Behind the plastic grille of a blade server, this piece must stop radio emission (CISPR 32 Class A) while letting cooling air through. Datum is the housing's lower front edge at mid-width, x right, y back, z up, in mm. The grille's back lies at y −7, with air slots 4.2 wide at 5.55 pitch, in rows at z 5 to 15.3 (none from x −67 to 0) and 16.8 to 24.8, and slots 4 wide at 5.7 pitch in its top; its ears run back to y 13 with inner faces at x ±90.85 and a 3.1 hole at y 7.7, z 35.7. Two steel drive bays, 79.9 wide and 18.3 high, reach y −6.5 (a tongue of each one's right wall y −17.2) at x ±43.25, z 35.5, and two USB shells at x −44 and −22.8, z 11.7, must touch it with springs 13.8 apart over their tips. Moving steel slides pass outside x ±88.6, their ribs (z 19.2 to 20.8) outside x ±84.1; on the left a latch passes outside x −86, below z 8.1. The flanges of the power button (10.8 across, x −62) and of the status light pipe (6.4 across, x −8.6) sit in the wall at z 11.7. Two M2.5 screws at x ±89.3, z 44.5 pass it from behind into the bezel. Each drive carrier presses six spring fingers, 2.5 wide at 11 pitch, on the wall's front, just above its bay. The floor's top is at z 1 and the roof's underside at z 49.3; both are earthed. The floor has 3.1 rivet holes at x −58 and 36, y 5.5. Yearly need: 50,000.

Radio leaks through long gaps, so I want one continuous steel wall, earthed on all sides, with small holes only. It is 1 mm galvanised steel from a progressive die, standing 0.1 mm behind the grille. The vents repeat the grille's 4.2 mm slots but are at most 8 mm high.

The bays get windows of 80.2 x 18.6 mm, which leaves 0.15 mm all round. With nothing to bridge that gap along a bay's floor and sides, it would be, with the top corners as far as the carrier's outermost fingers, a slot 80.2 + 2 x 18.6 + 2 x 11.4 = 140 mm long, half a wave at 1.07 GHz, and the wall couldn't be counted on for Class A. So spring fingers on the wall's back, at most 15 mm apart, press on the outside of the bay's floor and sides with 0.4 N each. The longest opening left is 11.4 + 2.1 = 13.5 mm, round a top corner, half a wave at 11 GHz. The fingers are 0.1 mm stainless spring steel. Free, they stand 0.4 mm further in, so they still press when the bay lies against one side of its window. They are spot-welded on, in spots of 0.8 mm, as only 1.4 mm of wall lies between the vents and a bay's window. The USB windows are 13.8 mm wide, so the shells' springs touch their edges. Flanges at top and bottom lap the roof and floor; the lower one is riveted down. Two side flanges back the grille's ears, so one rivet on each side clamps wall, ear and shield together and the plastic is held between metal. Beside the slides the edges stop at x ±88, which leaves 0.6 mm, and they are notched for the slides' ribs. The upper flange is slotted. By itself it would only lie under the roof, with its contact along 169 mm left to chance. The lower one's two rivets stand 94 mm apart, half a wave at 1.6 GHz, and between them its contact would be no surer. So both flanges carry fingers of the same steel, at most 14 mm apart, that reach past the rear edge and press on roof and floor with 0.6 N each. On the floor the two rivets take the place of a finger each, and the fingers pass beside the system board's posts at x −70.5, 2 and 70.

The model, in FreeCAD:

```python
"""Front shield. A steel wall behind the grille, open only where the grille is. Its flanges lap the floor and the top plate, and back the grille's ears."""

import math

import FreeCAD as App
import Part
from FreeCAD import Vector

SIDES = (1, -1)  # right, left
T, BEND = 1, 0.8
HALF = 94
HEIGHT = 50.3
INSIDE = HALF - T
RIVET_HOLE = 3.1
GRILLE_RIVET = (7.7, 35.7)
GRILLE_Y = -9
WALL = 2
VENT_PITCH, VENT_W, VENT_ROWS = 5.55, 4.2, [(5, 15.3), (16.8, 24.8)]
VENTS = [((k + 0.5) * VENT_PITCH, *row) for k in range(-15, 15) for row in (VENT_ROWS if k >= 0 or k < -12 else VENT_ROWS[1:])]
STRIP_VENTS = [(s * (9 + 5.7 * k), s * (13 + 5.7 * k)) for s in SIDES for k in range(12)]
SHIELD_Y, SHIELD_RIVETS = GRILLE_Y + WALL + 0.1, [(-58, 5.5), (36, 5.5)]
PORT_Z, POWER_X, USB_X, STATUS_X = 11.7, -62, (-44, -22.8), -8.6
USB_WINDOW = (13.8, 6.6)
BEZEL_SCREW = (89.3, 44.5)
STUD_COLLAR, PIVOT_COLLAR, PIN_COLLAR = (3.2, 2.8), (4, 0.6), (3.2, 2.2)  # radius and height
LINK_T, LINK_BEND = 1.5, 1.2  # slides and cams
SLIDE_X = INSIDE - STUD_COLLAR[1] - 0.1 - LINK_T
RIB_X = SLIDE_X - 4.5
BAYS = (-43.25, 43.25)
CARRIER_H = 15.8
CARRIER_Z = 27.6
BAY_PLAY = 0.25
DECK_Z = CARRIER_Z - BAY_PLAY - 2 * T  # underside
CAM_Z = DECK_Z - PIVOT_COLLAR[1] - 0.1 - LINK_T
ARM_Z = CAM_Z - 0.2 - PIN_COLLAR[1]  # top of the slides' flanges
RAIL_X = 38.7
BAY_X = RAIL_X + BAY_PLAY
FINGER_T, FINGER_W = 0.1, 3  # spring fingers of stainless steel, drawn as they sit
BAY_FINGER = [(0.4, SHIELD_Y + T - 0.3), (0.05, -0.6), (1, 1.2)]  # distance from the bay, and y; the bend at the root is drawn sharp
BAY_FINGERS_X, BAY_FINGERS_Z = (-30, -15, 0, 15, 30), (30, 41.2)  # under a bay's floor, and beside its walls
FLANGE_FINGER = [(6.5, 1.05), (8.7, 1.05), (11.4, -0.01), (12.6, 0.95)]  # y, and distance from floor or roof
FLOOR_FINGERS = [(-76, -64), (-44, -31, -18, -5, 9, 22), (50, 63, 76)]  # three strips, clear of the rivets and the board's posts
ROOF_FINGERS = [[14 * k - 77 for k in range(12)]]


def mirrored(right):
    """A whole outline from its right half."""
    return right + [(-x, y) for x, y in reversed(right)]


def plate(outline, y, t=T):
    """A flat sheet from its x-z outline, with its front at y."""
    points = [Vector(x, y, z) for x, z in outline]
    return Part.Face(Part.makePolygon(points + points[:1])).extrude(Vector(0, t, 0))


def window(x, z, w, h):
    """A rectangular opening in the wall, by its centre."""
    return Part.makeBox(w, T, h, Vector(x - w / 2, SHIELD_Y, z - h / 2))


def xy(z):
    """The x-y plane at z; it faces up."""
    return App.Placement(Vector(0, 0, z), App.Rotation())


def yz(x):
    """The y-z plane at x; it faces right."""
    return App.Placement(Vector(x, 0, 0), App.Rotation(Vector(1, 1, 1), 120))


def bent(plane, middle, amount, t=T, radius=BEND):
    """Sheet metal of one section, drawn by its middle line."""
    points = [Vector(a, b, 0) for a, b in middle]
    ways = [(b - a).normalize() for a, b in zip(points, points[1:])]
    r = radius + t / 2

    # points of the middle line with its direction there; three for each bend
    stations = [(points[0], ways[0])]
    for p, u, v in zip(points[1:-1], ways, ways[1:]):
        half = u.getAngle(v) / 2
        reach = r * math.tan(half)
        top = p + (v - u).normalize() * (r / math.cos(half) - r)
        stations += [(p - u * reach, u), (top, (u + v).normalize()), (p + v * reach, v)]
    stations.append((points[-1], ways[-1]))

    left, right = [[Vector(p.x - h * w.y, p.y + h * w.x, 0) for p, w in stations] for h in (t / 2, -t / 2)]
    edges = []
    for side, following in ((left, right[-1]), (right[::-1], left[0])):
        start = side[0]
        for i in range(1, len(side) - 1, 3):
            edges.append(Part.LineSegment(start, side[i]).toShape())
            edges.append(Part.Arc(side[i], side[i + 1], side[i + 2]).toShape())
            start = side[i + 2]
        edges.append(Part.LineSegment(start, side[-1]).toShape())
        edges.append(Part.LineSegment(side[-1], following).toShape())
    sheet = Part.Face(Part.Wire(edges)).extrude(Vector(0, 0, amount))
    sheet.Placement = plane
    return sheet


y, ear, notch = SHIELD_Y + T / 2, INSIDE - WALL - 0.15 - T / 2, (ARM_Z - LINK_T - LINK_BEND, ARM_Z + 0.3)
sill, roof, edge = WALL + 0.1 + T / 2, HEIGHT - WALL - 0.1 - T / 2, SLIDE_X - 0.6

# wall and flanges
wall = plate(
    mirrored([(82, 4), (82, 5.9), (84, 5.9), (84, 8.2), (edge, 8.2), (edge, notch[0]), (RIB_X - 0.3, notch[0]), (RIB_X - 0.3, notch[1]), (edge, notch[1]),
              (edge, 41.5), (91.8, 41.5), (91.8, 47.5), (85.5, 47.5), (85.5, 45.6), (84.5, 45.6), (84.5, 46)]),
    SHIELD_Y,
)
flanges = [
    bent(yz(-82), [(y, 5), (y, sill), (0.7, sill), (2.6, 1.5 * T), (8.4, 1.5 * T)], 2 * 82),
    bent(yz(-84.5), [(y, 45), (y, roof), (0.7, roof), (2.6, HEIGHT - 1.5 * T), (8.4, HEIGHT - 1.5 * T)], 2 * 84.5),
]
for s in SIDES:
    flanges.append(bent(xy(31), [(s * (edge - 1), y), (s * ear, y), (s * ear, 13)], 9.5))
shield = wall.multiFuse(flanges).removeSplitter()

# openings in the wall
openings = [window(x, z1 - 4, VENT_W, 8) for x, z0, z1 in VENTS if abs(x - POWER_X) > (9 if z0 < PORT_Z else 6)]
for x in BAYS:
    openings.append(window(x, CARRIER_Z + CARRIER_H / 2, 2 * (BAY_X + T + 0.15), CARRIER_H + 2 * (BAY_PLAY + T + 0.15)))
for x in USB_X:
    openings.append(window(x, PORT_Z, *USB_WINDOW))
for x, z, d in ((POWER_X, PORT_Z, 11.4), (STATUS_X, PORT_Z, 7), *[(s * BEZEL_SCREW[0], BEZEL_SCREW[1], 2.7) for s in SIDES]):
    openings.append(Part.makeCylinder(d / 2, T, Vector(x, SHIELD_Y, z), Vector(0, 1, 0)))

# vents in the top flange
for x0, x1 in STRIP_VENTS:
    openings.append(Part.makeBox(4, 3.2, 2 * T, Vector((x0 + x1) / 2 - 2, -2.4 - 1.6, roof - T)))

# rivet holes, through both ears and through the floor flange
openings.append(Part.makeCylinder(RIVET_HOLE / 2, 2 * HALF, Vector(-HALF, *GRILLE_RIVET), Vector(1, 0, 0)))
for rivet in SHIELD_RIVETS:
    openings.append(Part.makeCylinder(RIVET_HOLE / 2, 3 * T, Vector(*rivet, 0)))

shield = shield.cut(openings)

# spring fingers round the bays, on a band along the wall's back
back, side, under = SHIELD_Y + T, BAY_X + T, CARRIER_Z - BAY_PLAY - T
fingers = []
for x in BAYS:
    band = mirrored([(side + 0.4, under - 0.4), (side + 0.4, 43), (side + 2.5, 43), (side + 2.5, under - 1.5)])
    fingers.append(plate([(x + a, b) for a, b in band], back, FINGER_T))
    for a in BAY_FINGERS_X:
        plane = yz(x + a - FINGER_W / 2)
        fingers.append(bent(plane, [(b, under - d) for d, b in BAY_FINGER], FINGER_W, FINGER_T, 4 * FINGER_T))
    for s in SIDES:
        for z in BAY_FINGERS_Z:
            plane = xy(z - FINGER_W / 2)
            fingers.append(bent(plane, [(x + s * (side + d), b) for d, b in BAY_FINGER], FINGER_W, FINGER_T, 4 * FINGER_T))

# spring fingers past the rear edges of both flanges
for face, way, strips in ((T, 1, FLOOR_FINGERS), (HEIGHT - T, -1, ROOF_FINGERS)):
    for strip in strips:
        level = face + way * (T + FINGER_T / 2)
        plane = yz(strip[0] - FINGER_W / 2)
        fingers.append(bent(plane, [(3.1, level), (6.5, level)], strip[-1] - strip[0] + FINGER_W, FINGER_T))
        for x in strip:
            plane = yz(x - FINGER_W / 2)
            fingers.append(bent(plane, [(b, face + way * d) for b, d in FLANGE_FINGER], FINGER_W, FINGER_T, 4 * FINGER_T))

result = shield.multiFuse(fingers).removeSplitter()
Part.show(result)
```
